A drone's arm is a thin tube bonded into a metal root sleeve. One screw secures the joint as well, and the tube's wall is too thin to hold a thread. This part sits inside the tube and receives the screw.

- Tube: 25 mm outside, 23 mm bore.
- Sleeve: 28.5 mm outside, fitted over the tube.
- Screw: M3 x 6 button head, seated on the sleeve's outside, square to the tube's axis, 14.5 mm from the tube's end.
- A cable loom up to 6.5 mm thick is drawn through after this part is in place, and must not chafe on it or on the screw.
- The screw's clamping force must not crush the tube.
- 1,200 a year.

The screw's tip ends 14.25 - 6 = 8.25 mm from the tube's axis. A bore of 16 mm, 8 mm in radius, keeps the tip just inside the metal and away from the loom, which has ample room.

The outside is 22.9 mm, a sliding fit in the tube with a film of glue. That leaves a 3.45 mm wall, of which the screw engages 3.2 mm, a little more than its own diameter. The ring backs the tube's wall all round the hole, so tightening squeezes the laminate between two metal faces.

A length of 9 mm gives 3 mm of metal on either side of the thread. Both ends of the bore have 1 mm chamfers, so the loom slides past without catching.

A plain ring is turned and parted from 6061-T6 bar, then tapped through one wall in a jig.

The model, in CadQuery:

```python
"""Tube liner."""

import cadquery as cq

PLAY = 0.1  # on the diameter, between the liner and the tube's bore
ARM_D = 25
TUBE_WALL = 1
LINER_D, LINER_BORE, LINER_L, LINER_EDGE = ARM_D - 2 * TUBE_WALL - PLAY, 16, 9, 1  # takes the sleeve screw

ring = cq.Workplane("XY").circle(LINER_D / 2).circle(LINER_BORE / 2).extrude(LINER_L)
liner = ring.faces("<Z or >Z").edges(cq.selectors.RadiusNthSelector(0)).chamfer(LINER_EDGE)
drilled = cq.Workplane("YZ", origin=(0, 0, LINER_L / 2)).circle(3 / 2).extrude(LINER_D)

result = liner.cut(drilled)
```
